Each drive wheel of a robotic mower wears three equal tyre bands side by side. Design the band.

- Rolling diameter: 260 mm.
- Seat: a plastic rim whose radius grows from 92 to 93 mm over the three bands. Twelve splines, 30° apart, stand up to 94.5 mm radius and are 2.2 to 4.2 mm wide.
- Flat rings on both sides hold each band in a gap of 31 mm.
- One wheel carries about 70 N and up to 12 N·m, shared by its three bands.
- It must grip wet grass on a 35% slope, driving forwards and backwards.
- The mower is carried by hand, so a band may weigh 0.45 kg at most.
- It stays outdoors all year, in sun and rain.
- Yearly need: 15,000.

A solid ring of this size holds 825 cm³ of rubber and would weigh about 0.95 kg, twice the limit. So the band is hollow: 24 cells leave a hoop and spokes about 3 mm thick and a crown of 3 to 5 mm under the tread's recesses, and take out roughly 458 cm³. The cells open to one side only and narrow towards a 2.8 mm floor, so a plain two-part mould can form and release them. EPDM stands sun and rain.

The bore is 91.8 mm in radius, a little under the rim, so the band is stretched on and grips. Twenty-four notches, 3.4 mm wide, take the twelve splines. They lie under the spokes, where there is rubber to spare, and the torque goes straight into the spokes. The splines widen with the rim. At its wide end they squeeze the band's notches by 0.2 to 0.8 mm, which rubber allows; at its narrow end they leave 0.6 to 1.2 mm of play, so that band can shift a little when the drive reverses.

The tread is 4 mm deep. Recesses enter from both sides, offset by half a pitch, and leave a zigzag that bites equally in both directions.

The model, in build123d:

```python
"""Tyre."""

import math
from functools import cache
from build123d import *

WALL = 3  # wall of the mower's plastic parts; here it only sets INSIDE_R
INSIDE_R = WALL / 2
SIDES = (-1, 1)
TYRE_R = 130


def both(half):
    """Corners (x, y, radius) of the right half, and their mirror image."""
    return [*half, *((-x, *rest) for x, *rest in reversed(half) if x)]


def bends(corners, inset=0):
    """Start, middle and end of each corner's arc, with the outline moved in by inset."""
    points = [Vector(c[0], c[1]) for c in corners]
    hand = math.copysign(1, sum(a.cross(b).Z for a, b in zip(points, points[1:] + points[:1])))
    arcs = []
    for k, corner in enumerate(corners):
        a, b = (points[k] - points[k - 1]).normalized(), (points[(k + 1) % len(points)] - points[k]).normalized()
        turn = math.atan2(a.cross(b).Z, a.dot(b))
        tip = points[k] + Vector(-a.Y - b.Y, a.X + b.X) * (hand * inset / (1 + math.cos(turn)))
        if len(corner) < 3 or not corner[2]:
            arcs.append((tip, None, tip))
            continue
        r = max(corner[2] - math.copysign(1, turn * hand) * inset, 0.5)
        leg = r * math.tan(abs(turn) / 2)
        arcs.append((tip - a * leg, tip + (b - a).normalized() * (r / math.cos(turn / 2) - r), tip + b * leg))
    return arcs


def outline(corners, inset=0, plane=Plane.XY):
    """A sketch through corners (x, y) or (x, y, radius)."""
    arcs, edges = bends(corners, inset), []
    for (start, middle, end), following in zip(arcs, arcs[1:] + arcs[:1]):
        if middle is not None:
            edges.append(Edge.make_three_point_arc(start, middle, end))
        edges.append(Edge.make_line(end, following[0]))
    return plane * Face(Wire(edges))


def tiers(corners, levels, plane=Plane.XY):
    """A drafted solid: one outline at several (height, inset)."""
    return Solid.make_loft([outline(corners, inset, plane.offset(z)).outer_wire() for z, inset in levels], ruled=True)


def prism(corners, z0, z1, plane=Plane.XY):
    return Solid.extrude(outline(corners, 0, plane.offset(z0)), plane.z_dir * (z1 - z0))


def section(profile, inset=0):
    """Half section (radius, height) of a round piece."""
    return outline(profile, inset, Plane.XZ)


BAND = 31
BEAD_R = 93
TYRE_WALL = 2.8
TREAD = 4
LUGS = 24
STRETCH = 1.2
SPLINE_R = 94.5


@cache
def make_tyre():
    """A band about z = 0; its tread is a zigzag between recesses from both sides."""
    half, hoop, crown = BAND / 2, BEAD_R - STRETCH + TYRE_WALL, TYRE_R - TREAD - TYRE_WALL
    cell = [(r, s * (r * math.tan(math.pi / LUGS) - TYRE_WALL / 2), 3) for r, s in ((hoop, -1), (crown - 1, -1), (crown - 1, 1), (hoop, 1))]
    with BuildPart() as tyre:
        revolve(section([(BEAD_R - STRETCH, -half, INSIDE_R), (TYRE_R, -half, 1.5), (TYRE_R, half, 1.5), (BEAD_R - STRETCH, half, INSIDE_R)]), Axis.Z)
        with PolarLocations(0, LUGS):  # hollowed from one side
            add(tiers(cell, [(half, 0), (TYRE_WALL - half, 0.5)]), mode=Mode.SUBTRACT)
        with PolarLocations(SPLINE_R - 0.3, LUGS, 180 / LUGS):
            Box(4, 3.4, BAND, align=(Align.MAX, Align.CENTER, Align.CENTER), mode=Mode.SUBTRACT)
        for side in SIDES:
            recess = prism(both([(13, side * (half + 1)), (7, 0, 5)]), TYRE_R - TREAD, TYRE_R + 1, Plane.YZ)
            with PolarLocations(0, LUGS, side * 90 / LUGS):
                add(recess, mode=Mode.SUBTRACT)
    return tyre.part


result = make_tyre()
```
